A hydraulic cylinder swings on two 20 mm pins, each pressed into a 20 mm thick steel cheek. The pin's outer end is flush with the cheek's outer face. An M6 set screw comes up from the cheek's lower edge, in the middle of its thickness, and bears on the pin to keep it from turning. Design the part that stops a pin from walking out.

From the pin's centre, the cheek's flat face is a round of 24 mm radius. It widens forward and upward to a second round, of 8 mm radius, centred 50 mm forward and 22 mm up. You may drill and tap the cheek anywhere inside that outline that is clear of the set screw, straight below the pin, and of two M12 threads. These come down from above, 12 and 44 mm forward of the pin, and their holes end 23.6 mm above its centre.

The cylinder's force, up to 31 kN, is square to the pin and goes into the cheek. Your part sees only the small endwise push of vibration and swinging. It sits inside a closed drum with some oil mist. The pin must come out for service with hand tools. There are two in a machine, so 40 a year.

Only a small endwise push has to be stopped, so a flat plate over the pin's end is enough. It is laser-cut from 3 mm S235, which needs no tooling for 40 a year.

One end is a round of 13 mm radius about the pin, so it overlaps the 20 mm pin by 3 mm all round. From there the plate tapers to a round of 7 mm radius, in the direction in which the cheek widens, and stays inside the cheek's outline.

Two 5.5 mm holes take M5 screws, 19 mm forward and 8 mm up from the pin, and 33 mm forward and 15 mm up. Two screws keep the plate from swinging aside. With both removed, the pin's end is open to a puller; the set screw below the pin must be backed off before it is pulled.

The model, in CadQuery:

```python
"""Pin keeper. Shuts a trunnion pin in its cheek.
x is forward, y along the pin and z up; the pin's centre lies at x = -128, z = 555."""

import math
import cadquery as cq

CLEAR = {3: 3.4, 4: 4.5, 5: 5.5, 6: 6.6, 8: 9, 10: 11, 12: 13.5, 16: 17.5, 20: 22}
EYE_PIN = 20
TRUNNION = (-128, 555)
KEEPER_T, KEEPER_SCREWS = 3, ((-109, 563), (-95, 570))                          # the plate over each trunnion pin's end


def polar(center, r, angle):
    return (center[0] + r * math.cos(math.radians(angle)), center[1] + r * math.sin(math.radians(angle)))


big, small = EYE_PIN / 2 + 3, 7
end = KEEPER_SCREWS[1]
dx, dz = end[0] - TRUNNION[0], end[1] - TRUNNION[1]
along = math.degrees(math.atan2(dz, dx))
tangent = math.degrees(math.acos((big - small) / math.hypot(dx, dz)))

keeper = (
    cq.Workplane("XZ")
    .moveTo(*polar(TRUNNION, big, along - tangent))
    .lineTo(*polar(end, small, along - tangent))
    .threePointArc(polar(end, small, along), polar(end, small, along + tangent))
    .lineTo(*polar(TRUNNION, big, along + tangent))
    .threePointArc(polar(TRUNNION, big, along + 180), polar(TRUNNION, big, along - tangent))
    .close()
    .pushPoints(KEEPER_SCREWS)
    .circle(CLEAR[5] / 2)
    .extrude(-KEEPER_T)
)

result = keeper
```
